This piece closes the top of a hanging bell and passes the bell's weight to the strap it hangs from. Take the centre of its top face as datum.

The strap's two tails, each 9 mm wide and 2 mm thick, go straight down through it, centred 9.4 mm either side of the axis. Above them stand feet 12 mm wide, which need a flat seat.

The bell's wall comes up from below. Its top edge has an outside radius of 70.6 mm at 29.4 mm down, and slopes out at 28° from the axis to radius 74.3 at 36.4 mm. A bead there swells to radius 74.6 at 37.6 mm, with a neck of radius 73.5 at 40.4 mm. The edge can be beaten outward once it is in place.

The worst pull is 125 N along the axis. The joints are filled with brass in a kiln, and the bell then hangs outdoors. Quantity: 600 a year, no press tools.

A round, shallow shape at 600 a year suits spinning, so this is a disc of 1.5 mm DC01 steel spun over a chuck.

The crown is flat for 40 mm across, which seats the strap's feet and gives the tailstock a face to press on. From there it domes over into a straight skirt at the wall's own slope, 13 mm long, so the 8 mm of wall edge lies flat against it for brazing.

The rim is then turned under on a 4 mm outside radius. It reaches 0.7 mm beneath the wall's bead, so the two lock together before any brass has run. Overall the cap is 152 mm across and 40 mm high.

The two slots are milled after spinning, so that forming can't distort them. They are 11 × 2.2 mm with round ends. That leaves 0.1 mm each side of the tails for braze, and the 12 mm feet still cover the slots' ends.

The part in CadQuery (millimetres):

```python
"""Cap. Origin on top of the crown."""

from math import cos, radians, sin
import cadquery as cq

SHEET = 1.5  # cap and body
BRAZE_GAP = 0.1
CROWN, DOME, KNEE, SKIRT = 20, (75, -24), (40, -38), 13
RIM = (4, -73)  # it turns under, and the body hangs on it
STRAP = 2
RING_R, RING_ARC = 23, 147  # outside, and degrees each way from the top
NECK_FLAT, NECK_R = 2, 1
TAIL_W = 9


def polar(centre, radius, angle):
    """The point at an angle on a circle."""
    return (
        centre[0] + radius * cos(radians(angle)),
        centre[1] + radius * sin(radians(angle)),
    )


def arc(centre, radius, start, end):
    """The middle and the end of an arc."""
    return polar(centre, radius, (start + end) / 2), polar(centre, radius, end)


NECK_X = (RING_R + NECK_R) * sin(radians(RING_ARC)) + NECK_FLAT * cos(radians(RING_ARC))
SLOT_X, SLOT_W, SLOT_L = NECK_X - NECK_R - STRAP / 2, STRAP + 2 * BRAZE_GAP, TAIL_W + STRAP

# where each arc ends, in degrees from +x
DOME_END = 90 + DOME[1]
KNEE_END = DOME_END + KNEE[1]
RIM_END = KNEE_END + RIM[1]

DOME_C = (CROWN, -DOME[0])
KNEE_C = polar(DOME_C, DOME[0] - KNEE[0], DOME_END)
RIM_C = polar(polar(KNEE_C, KNEE[0] - RIM[0], KNEE_END), SKIRT, KNEE_END - 90)

cap = (
    cq.Workplane("XZ")
    # outside, from the crown to the rim
    .moveTo(0, 0)
    .lineTo(CROWN, 0)
    .threePointArc(*arc(DOME_C, DOME[0], 90, DOME_END))
    .threePointArc(*arc(KNEE_C, KNEE[0], DOME_END, KNEE_END))
    .lineTo(*polar(RIM_C, RIM[0], KNEE_END))
    .threePointArc(*arc(RIM_C, RIM[0], KNEE_END, RIM_END))
    # inside, back to the crown
    .lineTo(*polar(RIM_C, RIM[0] - SHEET, RIM_END))
    .threePointArc(*arc(RIM_C, RIM[0] - SHEET, RIM_END, KNEE_END))
    .lineTo(*polar(KNEE_C, KNEE[0] - SHEET, KNEE_END))
    .threePointArc(*arc(KNEE_C, KNEE[0] - SHEET, KNEE_END, DOME_END))
    .threePointArc(*arc(DOME_C, DOME[0] - SHEET, DOME_END, 90))
    .lineTo(0, -SHEET)
    .close()
    .revolve(360, (0, 0, 0), (0, 1, 0))
)

# slots for the ring's tails
slots = (
    cq.Workplane("XY")
    .pushPoints([(-SLOT_X, 0), (SLOT_X, 0)])
    .slot2D(SLOT_L, SLOT_W, 90)
    .extrude(-SHEET)
)

result = cap.cut(slots)
```
